- Carries a micro linear servo's drive on its circuit board. Datum: board's top corner; x along the leadscrew, y toward the motor, z up, mm.
- Board, 0.8 thick: holes of 1.0 at (1.2, 3.6), (21.9, 4.75), (1.2, 15.55), (10.2, 15.9); locating hole 0.9 at (4, 5), slot 1.4 x 0.9 at (18.5, 5); mounting holes 1.2 at (2.4, 1.4), (21.6, 1.4), (2.4, 17.6), (21.6, 17.6), each with room for an M1.2 head above and a boss of 3 below.
- Leadscrew, y 7.6, z 2.6, enters from x 0: journal 1.6 to x 1.3; ball bearing 1 x 3 x 1 from x 21.25; sleeve 1.6 beyond.
- Slider 5.2 long, 3.1 wide, up to z 3.8, with an upright tab 4.8 x 1; stroke 13.5 about x 10.98, stopped 0.3 beyond.
- Motor 5 x 14, y 12.6, z 2.6, front at x 1.4; enters from the rear, its 2.84 pinion first.
- Gears turn up to x 0.2.
- Thrust 4.2 N either way, up to about 9 N for a moment when the slider meets a stop; -5 to 50 °C; vibration.
- 150,000 a year.

One piece has to hold both shafts, so their spacing comes from one mould. I choose PA6: it stretches over the motor and takes thread-forming screws.

The slider runs in a channel open below, 3.4 mm wide inside. Its end walls are the stops. A 1.2 mm slot in the roof leaves the tab 0.1 mm each side and keeps the slider from turning.

Two hoops, about 0.65 mm thick, grip the can with 0.04 mm of press. Their raised crowns let them stretch. PA6 relaxes under load and swells in damp air, which can use up the press, so a spot of glue fixes the can. A 3.1 mm notch in the front wall passes the pinion.

The bearing drops from above into a half-round pocket, 3.04 mm across and 1.06 mm wide at its floor. Adhesive fills the play, and the pocket's walls take the thrust. The journal turns in a plain 1.65 mm hole.

The mould parts at the underside, with 1° of draft on the channel. Two side cores in line form the leadscrew's holes. Four lugs have 0.65 mm pilots for 0.8 mm screws, and two 0.8 mm pegs locate the piece.

The model, in FreeCAD:

```python
"""Housing."""

import math
import FreeCAD as App
import Part
from FreeCAD import Vector

BOARD_W = 19
AXIS_Z, SCREW_Y = 2.6, 7.6
MODULE = 0.25
PINION_TEETH = 9
WHEEL_TEETH = 31
MOTOR_Y = SCREW_Y + MODULE * (PINION_TEETH + WHEEL_TEETH) / 2
LEAD_IN = 0.1
DRAFT, SHUT_OFF = 1, 3
HOUSING_X0, HOUSING_X1, CHANNEL_W, CHANNEL_H, CORNER_R, EDGE_R = 0.5, 22.9, 4.9, 4.7, 0.45, 0.25
WALL, ROOM_X1, ROOM_R, ROOT_R = 0.75, 20.7, 0.3, 0.2
ROOM_X0, ROOM_W, ROOM_H = HOUSING_X0 + WALL, CHANNEL_W - 2 * WALL, CHANNEL_H - WALL
ROOM_MID = (ROOM_X0 + ROOM_X1) / 2
SLOT_L, SLOT_W, SLOT_R = 19.2, 1.2, 0.3
LEDGE_Y, LEDGE_H = 4.05, 1.6
POCKET_X, POCKET_MOUTH = 21.25, 3.5
SEAT_PLAY, POCKET_PLAY, POCKET_DRAFT = 0.04, 0.06, 0.5  # across and along the bearing; adhesive fills both
END_HOLE_D, SLEEVE_HOLE_D = 1.65, 1.9
BED_X1, BED_Y1, BED_WINDOW, NOSE_NOTCH_D = 11.2, 15.85, 3, 3.1  # the notch passes the pinion
HOOP_XS, HOOP_W, HOOP_T = (3.5, 7.85), 1.7, 0.65
CROWN_W, CROWN_H, CROWN_R, CROWN_GAP_W, CROWN_GAP_R = 2.4, 3.4, 0.4, 1.4, 0.1
HOOP_STEP_W, HOOP_STEP_H, HOOP_STEP_R = 3.4, 2.95, 0.15
HOOP_PRESS = 0.04
LUG_D, LUG_R = 1.9, 0.2
LUGS = [(1.2, 3.6), (21.9, 4.75), (1.2, 15.55), (10.2, 15.9)]  # at each mounting hole, the lugs clear an M1.2 head above the board, and their screws' heads a boss of 3 below it
PILOT_D = 0.65
PEGS = [(4, 5), (18.5, 5)]
PEG_D = 0.8
PEG_H = 0.6
BEARING_D = 3
BEARING_W = 1
MOTOR_X = 1.4
CAN_D = 5
X_DIR, Z_DIR = Vector(1, 0, 0), Vector(0, 0, 1)


def lean(height, angle=DRAFT):
    return height * math.tan(math.radians(angle))


def rounded_rectangle(x0, x1, y0, y1, z, r):
    return Part.Wire([
        Part.makeLine(Vector(x0 + r, y0, z), Vector(x1 - r, y0, z)),
        Part.makeCircle(r, Vector(x1 - r, y0 + r, z), Z_DIR, 270, 360),
        Part.makeLine(Vector(x1, y0 + r, z), Vector(x1, y1 - r, z)),
        Part.makeCircle(r, Vector(x1 - r, y1 - r, z), Z_DIR, 0, 90),
        Part.makeLine(Vector(x1 - r, y1, z), Vector(x0 + r, y1, z)),
        Part.makeCircle(r, Vector(x0 + r, y1 - r, z), Z_DIR, 90, 180),
        Part.makeLine(Vector(x0, y1 - r, z), Vector(x0, y0 + r, z)),
        Part.makeCircle(r, Vector(x0 + r, y0 + r, z), Z_DIR, 180, 270),
    ])


def drafted_block(x0, x1, y0, y1, r, height, z=0):
    """A block with round corners that narrows upwards by the draft."""
    d = lean(height)
    bottom = rounded_rectangle(x0, x1, y0, y1, z, r)
    top = rounded_rectangle(x0 + d, x1 - d, y0 + d, y1 - d, z + height, r - d)
    return Part.makeLoft([bottom, top], True, True)


def fillet_top(shape, height, radius):
    return shape.makeFillet(radius, [e for e in shape.Edges if e.CenterOfMass.z > height - 1e-4])


def slider_room():
    """The channel's inside, open below, and the slot for the tab."""
    room = drafted_block(ROOM_X0, ROOM_X1, SCREW_Y - ROOM_W / 2, SCREW_Y + ROOM_W / 2, ROOM_R, ROOM_H)
    room = fillet_top(room, ROOM_H, ROOT_R)
    half_w = SLOT_W / 2 + lean(WALL)
    slot = drafted_block(ROOM_MID - SLOT_L / 2, ROOM_MID + SLOT_L / 2, SCREW_Y - half_w, SCREW_Y + half_w, SLOT_R, WALL, ROOM_H)
    return room.fuse(slot).removeSplitter()


def hoop_slices():
    """Two tapered slices across the motor, to which the hoops and the gaps beneath them are cut."""
    top = AXIS_Z + CROWN_H
    half_top = HOOP_W / 2
    half_bottom = half_top + lean(top, SHUT_OFF)
    slices = []
    for x in HOOP_XS:
        profile = Part.makePolygon([
            Vector(x - half_bottom, 0, 0),
            Vector(x + half_bottom, 0, 0),
            Vector(x + half_top, 0, top),
            Vector(x - half_top, 0, top),
            Vector(x - half_bottom, 0, 0),
        ])
        slices.append(Part.Face(profile).extrude(Vector(0, BOARD_W, 0)))
    return Part.makeCompound(slices)


def hoop_arch(radius, crown_w, crown_h, crown_r, stepped=False):
    """A crowned arch over the motor on legs that reach the board, cut to the hoops' slices; stepped: with a low step each side of the crown."""
    def at(y, z):
        return Vector(0, MOTOR_Y + y, AXIS_Z + z)

    side, root_r = crown_w / 2, crown_r / 10
    diagonal = math.sqrt(0.5)
    step_edges = []
    if stepped:
        step = HOOP_STEP_W / 2
        joint_y, joint_z = step, math.sqrt(radius ** 2 - step ** 2)
        root_z = HOOP_STEP_H + root_r
        foot = at(side + root_r, HOOP_STEP_H)
        corner_y, corner_z = step - HOOP_STEP_R, HOOP_STEP_H - HOOP_STEP_R
        step_edges = [
            Part.makeLine(at(joint_y, joint_z), at(step, corner_z)),
            Part.Arc(
                at(step, corner_z),
                at(corner_y + HOOP_STEP_R * diagonal, corner_z + HOOP_STEP_R * diagonal),
                at(corner_y, HOOP_STEP_H),
            ).toShape(),
            Part.makeLine(at(corner_y, HOOP_STEP_H), foot),
        ]
    else:
        root_z = math.sqrt((radius + root_r) ** 2 - (side + root_r) ** 2)
        scale = radius / (radius + root_r)
        joint_y, joint_z = (side + root_r) * scale, root_z * scale
        foot = at(joint_y, joint_z)

    # Leg and round shoulder
    leg_y = radius + lean(AXIS_Z)
    angle = math.atan2(joint_z, joint_y) / 2
    half = [
        Part.makeLine(at(leg_y, -AXIS_Z), at(radius, 0)),
        Part.Arc(at(radius, 0), at(radius * math.cos(angle), radius * math.sin(angle)), at(joint_y, joint_z)).toShape(),
    ]
    half += step_edges
    # Crown, with its root and its top corner rounded
    centre, root_end = at(side + root_r, root_z), at(side, root_z)
    middle = (foot - centre) + (root_end - centre)
    middle.normalize()
    corner_y, corner_z = side - crown_r, crown_h - crown_r
    half += [
        Part.Arc(foot, centre + middle * root_r, root_end).toShape(),
        Part.makeLine(root_end, at(side, corner_z)),
        Part.Arc(
            at(side, corner_z),
            at(corner_y + crown_r * diagonal, corner_z + crown_r * diagonal),
            at(corner_y, crown_h),
        ).toShape(),
    ]
    other_half = [e.mirror(at(0, 0), Vector(0, 1, 0)) for e in reversed(half)]
    top = Part.makeLine(at(corner_y, crown_h), at(-corner_y, crown_h))
    bottom = Part.makeLine(at(-leg_y, -AXIS_Z), at(leg_y, -AXIS_Z))
    section = Part.Face(Part.Wire(half + [top] + other_half + [bottom]))
    return section.extrude(Vector(BED_X1, 0, 0)).common(hoop_slices())


def hoop_room():
    return hoop_arch((CAN_D - HOOP_PRESS) / 2, CROWN_GAP_W, CROWN_H - HOOP_T, CROWN_GAP_R)


def bearing_pocket():
    """A half-round seat for the 681 bearing; it widens all the way up, and its mouth has a lead-in along the screw."""
    radius, top = (BEARING_D + SEAT_PLAY) / 2, CHANNEL_H - AXIS_Z
    floor = (BEARING_W + POCKET_PLAY) / 2
    mouth = floor + lean(radius + top, POCKET_DRAFT)
    side = [(floor, -radius), (mouth, top - 2 * LEAD_IN), (mouth + LEAD_IN, top)]
    mid_x = POCKET_X + BEARING_W / 2

    x = mid_x - BEARING_W
    right, left = Vector(x, SCREW_Y + radius, AXIS_Z), Vector(x, SCREW_Y - radius, AXIS_Z)
    top_right = Vector(x, SCREW_Y + POCKET_MOUTH / 2, CHANNEL_H)
    top_left = Vector(x, SCREW_Y - POCKET_MOUTH / 2, CHANNEL_H)
    seat = Part.Wire([
        Part.Arc(right, Vector(x, SCREW_Y, AXIS_Z - radius), left).toShape(),
        Part.makeLine(left, top_left),
        Part.makeLine(top_left, top_right),
        Part.makeLine(top_right, right),
    ])
    pocket = Part.Face(seat).extrude(Vector(2 * BEARING_W, 0, 0))

    points = [(0, -BEARING_D)] + side + [(-x, z) for x, z in reversed(side)] + [(0, -BEARING_D)]
    profile = Part.makePolygon([Vector(mid_x + x, SCREW_Y - POCKET_MOUTH, AXIS_Z + z) for x, z in points])
    return pocket.common(Part.Face(profile).extrude(Vector(0, 2 * POCKET_MOUTH, 0)))


def end_holes():
    """The plain bearing at the gear end, with its lead-in, and the way past the ball bearing at the collar end."""
    start = Vector(HOUSING_X0, SCREW_Y, AXIS_Z)
    gear_end = Part.makeCylinder(END_HOLE_D / 2, WALL + lean(CHANNEL_H), start, X_DIR)
    gear_end = gear_end.fuse(Part.makeCone(END_HOLE_D / 2 + 1.5 * LEAD_IN, END_HOLE_D / 2, 1.5 * LEAD_IN, start, X_DIR))
    length = HOUSING_X1 - ROOM_X1 + lean(CHANNEL_H)
    collar_end = Part.makeCylinder(SLEEVE_HOLE_D / 2, length, Vector(HOUSING_X1 - length, SCREW_Y, AXIS_Z), X_DIR)
    return [gear_end.removeSplitter(), collar_end]


def lugs():
    bosses = []
    for x, y in LUGS:
        boss = Part.makeCone(LUG_D / 2, LUG_D / 2 - lean(LEDGE_H), LEDGE_H, Vector(x, y, 0))
        bosses.append(fillet_top(boss, LEDGE_H, LUG_R))
    return bosses


def pilot_holes():
    return [Part.makeCylinder(PILOT_D / 2, LEDGE_H, Vector(x, y, 0)) for x, y in LUGS]


# Ledge along the outer side
housing = drafted_block(HOUSING_X0, HOUSING_X1, LEDGE_Y, SCREW_Y, CORNER_R, LEDGE_H)
housing = fillet_top(housing, LEDGE_H, EDGE_R)
# Channel
channel = drafted_block(HOUSING_X0, HOUSING_X1, SCREW_Y - CHANNEL_W / 2, SCREW_Y + CHANNEL_W / 2, CORNER_R, CHANNEL_H)
channel = fillet_top(channel, CHANNEL_H, EDGE_R)
housing = housing.fuse(channel).removeSplitter()
x = HOUSING_X0 + CORNER_R
y, z = SCREW_Y - CHANNEL_W / 2 + lean(LEDGE_H) - ROOT_R, LEDGE_H + ROOT_R
root = Part.Wire([
    Part.Arc(
        Vector(x, y, LEDGE_H),
        Vector(x, y + ROOT_R * math.sqrt(0.5), z - ROOT_R * math.sqrt(0.5)),
        Vector(x, y + ROOT_R, z),
    ).toShape(),
    Part.makeLine(Vector(x, y + ROOT_R, z), Vector(x, y + 2 * ROOT_R, z)),
    Part.makeLine(Vector(x, y + 2 * ROOT_R, z), Vector(x, y + 2 * ROOT_R, LEDGE_H)),
    Part.makeLine(Vector(x, y + 2 * ROOT_R, LEDGE_H), Vector(x, y, LEDGE_H)),
])
root = Part.Face(root).extrude(Vector(HOUSING_X1 - HOUSING_X0 - 2 * CORNER_R, 0, 0))
housing = housing.fuse(root).removeSplitter()
# Screw lugs, and the motor bed: saddles, outer rail and a front wall that stops the can
bed = drafted_block(HOUSING_X0, BED_X1, SCREW_Y, BED_Y1, CORNER_R, LEDGE_H)
housing = housing.fuse(bed).removeSplitter()
housing = housing.multiFuse(lugs()).removeSplitter()
for x, d, length in ((MOTOR_X, CAN_D, BED_X1), (0, NOSE_NOTCH_D, MOTOR_X)):
    housing = housing.cut(Part.makeCylinder(d / 2, length, Vector(x, MOTOR_Y, AXIS_Z), X_DIR))
housing = housing.cut(Part.makeBox(BED_X1, BED_WINDOW, LEDGE_H, Vector(MOTOR_X, MOTOR_Y - BED_WINDOW / 2, 0)))
# Hoops, whose crowns stretch as the can goes in
housing = housing.fuse(hoop_arch(CAN_D / 2 + HOOP_T, CROWN_W, CROWN_H, CROWN_R, stepped=True)).removeSplitter()
housing = housing.cut(hoop_room()).removeSplitter()
# Inside
for hole in pilot_holes():
    housing = housing.cut(hole)
housing = housing.cut(slider_room())
housing = housing.cut(bearing_pocket())
for hole in end_holes():
    housing = housing.cut(hole)
# Pegs that set the housing on the board
for x, y in PEGS:
    peg = Part.makeCylinder(PEG_D / 2, PEG_H, Vector(x, y, -PEG_H))
    peg = peg.makeChamfer(2 * LEAD_IN, [e for e in peg.Edges if e.CenterOfMass.z < -PEG_H + 1e-4])
    housing = housing.fuse(peg)

result = housing.removeSplitter()
Part.show(result)
```
